The upper frame of an indoor test rig needs a cross-member between two upright 40 mm square steel posts whose facing sides are 920 mm apart. Its top must be level with the neighbouring 40 mm high members. Measured from the middle of its top face, a 12 mm base plate lies across it with two M5 threads 11 mm to either side along the member's length, reached only from below. That plate carries a sliding head and puts up to 400 N downward on the middle. A 40 mm square stub also joins one side face there. Ten are needed a year.

The member has to match 40 mm neighbours and be welded between steel posts, so I take 40 x 40 square tube in S235, sawn square to 920 mm. With 400 N in the middle of a simply supported span the moment is 92 N m. At the screw holes that gives about 30 MPa, and the sag is about 0.4 mm.

Strength alone would allow a thinner wall, but screw heads bear on it, so it is 2 mm. The screws come from below. Each passes a 9.5 mm hole in the lower wall, and its head seats inside on the upper wall, round a 5.5 mm hole. The tube isn't squeezed when they are tightened, and needs no sleeves. The holes are drilled through a template after welding, so weld distortion doesn't move them. Powder coat follows.

The model, in FreeCAD:

```python
"""Shelf tube, along y with z up. The origin is at the tube's centre, 20 mm below the middle of its top face."""

import FreeCAD as App
import Part
from FreeCAD import Vector

Z = Vector(0, 0, 1)
BOTH = (-1, 1)
CLEAR = {3: 3.4, 4: 4.5, 5: 5.5, 6: 6.6, 8: 9, 10: 11}
CAP_HEAD = {3: 5.5, 4: 7, 5: 8.5, 6: 10, 8: 13, 10: 16}  # ISO 4762
DEPTH = 1000
TUBE, TUBE_R = 40, 3
BED_WALL = 2
POST_Y = (DEPTH - TUBE) / 2
INSIDE_Y = POST_Y - TUBE / 2
SLIDE_SCREWS = [Vector(0, s * 11, 0) for s in BOTH]


def rounded_bar(start, end, size, radius):
    bar = Part.makeBox(size, end - start, size, Vector(-size / 2, start, -size / 2))
    return bar.makeFillet(radius, [e for e in bar.Edges if e.BoundBox.YLength > 1])


def tube(start, end, size=TUBE, wall=BED_WALL):
    outside = rounded_bar(start, end, size, TUBE_R)
    return outside.cut(rounded_bar(start, end, size - 2 * wall, TUBE_R - wall))


def wall_holes(d, way, points, size=TUBE):
    """Holes through one wall of a tube; the points lie on its centre line."""
    return [Part.makeCylinder(d / 2, BED_WALL + 1, p - way * (size / 2), way) for p in points]


def bolt_holes(size, way, points):
    """For screws along way that bear on the far wall of a tube; their heads pass the near one."""
    return wall_holes(CLEAR[size], way * -1, points) + wall_holes(CAP_HEAD[size] + 1, way, points)


cross = tube(-INSIDE_Y, INSIDE_Y)
for hole in bolt_holes(5, Z, SLIDE_SCREWS):
    cross = cross.cut(hole)

result = cross
Part.show(result)
```
